Behind a drone's camera ball sits a motor can with its circuit board at the rear. This part is the rear end of the can. Measure from the rear face of the can's ring, on the can's axis.

- The ring is 34.5 mm outside. A spigot, 32.4 mm across and 0.8 mm long, stands on its rear face. The ring is loose, and only this part holds it on the can.
- Two threaded posts, M1.6, at (-12.1, 5.5) and (12.1, -5.5) end 3.4 mm in front of the ring's face.
- Leads are plugged in by hand with the can open, and their slack may spring up a few millimetres behind the ring's face.
- No lead passes through this part.
- The can sweeps round under the drone, so nothing may reach more than 15 mm behind the ring.
- It must come off with a hand tool for service.
- Dry outdoor air, in full view, handled often. We need 800 a year.

Besides handling, this part bears the pull of its two screws, which clamp the ring to the can. At 0.15 N m each pulls about 0.15 / (0.2 × 0.0016) = 470 N. The 1.1 mm end, of 6061-T6 that yields at 276 N/mm², folds in round a screw only at about π × 276 × 1.1² = 1050 N, so a light cup is enough. At 800 a year it comes off the lathe from 6061 bar without a tool to pay for, and is then drilled and anodised black.

It is 34.5 mm across to run flush with the ring, and 6.5 mm long, well inside the 15 mm. The bore of 32.45 mm slips over the ring's spigot with 0.05 mm of play and centres the cup. That leaves a side wall of 1.0 mm; the end is 1.1 mm thick. Inside it is 5.4 mm deep, so springy leads are not pinched as it closes.

Two countersunk M1.6 screws run from the end face to the posts. Their holes are 1.8 mm with 3 mm countersinks, 0.6 mm deep, so half a millimetre of straight hole remains under each head. The mouth has a 0.3 mm lead-in, and the outer edge a 0.6 mm chamfer for the hand.

The part in FreeCAD (millimetres):

```python
"""Roll cap. z runs to the rear on the can's axis, and the ring's rear face is at z = 22."""

import FreeCAD as App
import Part
from FreeCAD import Vector

SLIP = 0.05
EDGE, LEAD_IN = 0.2, 0.3
SMALL_CLEAR_D = 1.8
SMALL_SINK_D = 3
CAN_R = 17.25
ROLL_RING_TOP = 22
ROLL_TOP = 28.5
SPIGOT_R = 16.2
SOCKET_R = SPIGOT_R + SLIP / 2
CAP_WALL = 1.1
BOARD_POSTS = [(sx * 12.1, sy * 5.5) for sx, sy in ((1, 1), (-1, 1), (-1, -1), (1, -1))]
CAP_HOLES = BOARD_POSTS[1::2]
ROLL_CAP = [(0, ROLL_TOP - CAP_WALL), (SOCKET_R, ROLL_TOP - CAP_WALL),
            (SOCKET_R, ROLL_RING_TOP + LEAD_IN), (SOCKET_R + LEAD_IN, ROLL_RING_TOP),
            (CAN_R - EDGE, ROLL_RING_TOP), (CAN_R, ROLL_RING_TOP + EDGE),
            (CAN_R, ROLL_TOP - 0.6), (CAN_R - 0.6, ROLL_TOP), (0, ROLL_TOP)]


def half_section(profile):
    points = [Vector(r, 0, z) for r, z in profile]
    return Part.Face(Part.makePolygon(points + points[:1]))


def sunk(x, y, top, depth, d, sink):
    """Clearance hole with a 90 degree countersink, down from z = top."""
    sink_depth = (sink - d) / 2
    hole = Part.makeCylinder(d / 2, depth, Vector(x, y, top - depth))
    cone = Part.makeCone(d / 2, sink / 2, sink_depth, Vector(x, y, top - sink_depth))
    return hole.fuse(cone)


cap = half_section(ROLL_CAP).revolve(Vector(0, 0, 0), Vector(0, 0, 1), 360)
for x, y in CAP_HOLES:
    cap = cap.cut(sunk(x, y, ROLL_TOP, CAP_WALL, SMALL_CLEAR_D, SMALL_SINK_D))

result = cap.removeSplitter()
Part.show(result)
```
